- Job: brings the light of a status lamp to the front of a cleaning robot's dock.
- Datum: centre of the hole, on the front panel's outer face.
- Panel: 3 mm thick, with a straight 3 mm hole. The lens goes in from behind and must end flush in front, so that a cloth does not catch.
- Lamp: white 5 mm LED on the same axis, its tip 10 mm behind the datum.
- Room behind the panel: 14 mm across, up to the LED.
- Load: none but wiping. It must not fall out when the panel is taken off and put down hard.
- Indoors, with household cleaners and some splashing.
- 300,000 a year.

The lens has to pass light, stay flush and stay in. I mould it in polycarbonate, which lets the light through and survives knocks.

A 2.85 mm plug leaves 0.075 mm all round in the 3 mm hole, enough for a trace of glue. It is 3 mm long, like the panel's thickness, so its end is flush.

Behind the panel a flange of 6 mm, 1.2 mm thick, stops the lens from falling out forwards. It also gives the glue a ring of π/4 × (6² − 3²) = 21 mm², far more than so light a piece needs. The flange ends 4.2 mm behind the outer face, so the LED's tip stays 5.8 mm away and the two never touch.

Both steps are round and get smaller towards one end, so a plain two-part mould makes them.

The part in build123d (millimetres):

```python
"""Lamp lens. The origin is on the hole's axis at the panel's inner face, 3 mm behind the datum; z points out to the front."""

from build123d import *

DOCK_WALL = 3


def disc(d, at=(0, 0), bore=0):
    with BuildSketch() as s:
        with Locations(at):
            Circle(d / 2)
            if bore:
                Circle(bore / 2, mode=Mode.SUBTRACT)
    return s.face()


def prism(outline, a, b, draft=0.0, on=Plane.XY):
    """The outline at level a, drawn to level b; draft narrows it on the way."""
    face = outline.face()
    body = extrude(Pos(0, 0, a) * face, abs(b - a), dir=(0, 0, b - a), mode=Mode.PRIVATE).solid()
    if draft:
        sides = [f for f in body.faces() if abs(f.normal_at().Z) < 0.5]
        body = body.draft(sides, Plane((0, 0, a), z_dir=(0, 0, b - a)), draft)
    return on.location * body


def raised(outlines, a, b, draft=0.0, on=Plane.XY, mode=Mode.ADD):
    outlines = outlines if isinstance(outlines, list) else [outlines]
    add([prism(f, a, b, draft, on) for o in outlines for f in o.faces()], mode=mode)


with BuildPart() as lens:
    raised(disc(2.85), 0, DOCK_WALL)
    raised(disc(6), 0, -1.2)

result = lens.part
```
